Each of the craft's two equipment boxes needs a splash-proof lid that comes off without tools; that makes six lids a year.

Datum: the centre of the box's rim, at its top face.

- The rim is 132 × 288 mm with 26 mm corners, and has notches 2 mm deep and 39 mm long at y ±80 on both long sides. The mouth inside it is 113.6 × 269.6 mm with 16.8 mm corners.
- A sponge ring, 2 mm thick, lies on the rim and is pressed to 1.4 mm. Its hole is 110.5 × 266.5 mm. It must stay on the lid when the lid is lifted.
- Four spring clips slide on at the notches. Each has a 0.8 mm barb that needs an edge to drop behind, 9 mm inboard of the notch's floor.
- Inside, probe heads and their leads come up to 1.6 mm below the rim's top face, within 30 mm of the centreline.

Keep it light.

A lid of this size in so few copies suits vacuum forming: one simple tool, and a thin, tough sheet. It is 1.2 mm polypropylene, trimmed to the rim's outline with the same four notches.

A plug, 112 × 268 mm at its root and 5 mm deep, enters the mouth and centres the lid. Its root stands 1.4 mm above the rim, on the pressed ring, and its walls slope, so at the rim's face it has 1.1 mm of play on each side. The sponge ring's hole is 1.5 mm smaller, so the ring is stretched round the plug and stays there.

If the plug were flat across, its underside would lie 3.6 mm below the rim's face and foul the probes' leads. The middle therefore rises again by 4 mm as a panel 84 × 240 mm, which clears the leads by 2 mm. The groove left round the panel stiffens the thin sheet, and its outer edge is what the clips' barbs drop behind. All its walls slope, so the lid releases from the tool.

The model, in CadQuery:

```python
"""Lid. The origin is at the underside of its flat edge, 1.4 mm above the rim's top face."""

import cadquery as cq

BOX_R = 18
BOX_RIM = (132, 288)
RIM_R = 26
LID_T, LID_PLUG, LID_PANEL, LID_DEPTH, LID_RISE = 1.2, (112, 268), (84, 240), 5, 4
CLIP_L = 36
CLIP_Y = 80
CLIP_NOTCH = 2
NOTCH_R = 1.6


def slab(length, width, radius, z=0):
    """A rounded rectangle at height z."""
    outline = cq.Sketch().rect(length, width).vertices().fillet(radius)
    return outline.moved(cq.Location((0, 0, z)))


def rim():
    """The flat edge, with the outline of the box and a notch for each clip."""
    notches = (
        cq.Workplane("XY")
        .rarray(BOX_RIM[0], 2 * CLIP_Y, 2, 2)
        .rect(2 * CLIP_NOTCH, CLIP_L + 2 * NOTCH_R)
        .extrude(LID_T)
        .edges("|Z")
        .fillet(NOTCH_R)
    )
    return cq.Workplane("XY").placeSketch(slab(*BOX_RIM, RIM_R)).extrude(LID_T).cut(notches)


def lid_body(inset):
    """The lid's underside, or with inset its top: a plug that enters the tub, and a raised panel."""
    plug, panel = 0.8 * inset, 0.6 * inset  # the wall is as thick on the slopes as on the flats
    body = cq.Workplane("XY").placeSketch(
        *[slab(LID_PLUG[0] - 2 * d, LID_PLUG[1] - 2 * d, BOX_R - 2 - d, z)
          for d, z in ((plug + 1, inset - LID_DEPTH), (plug, inset))]
    ).loft()
    raised = cq.Workplane("XY").placeSketch(
        *[slab(LID_PANEL[0] + 2 * d, LID_PANEL[1] + 2 * d, 8 + d, z)
          for d, z in ((panel + 2, inset - LID_DEPTH), (panel, inset - LID_DEPTH + LID_RISE))]
    ).loft()
    return body.cut(raised)


result = rim().union(lid_body(0)).cut(lid_body(LID_T))
```
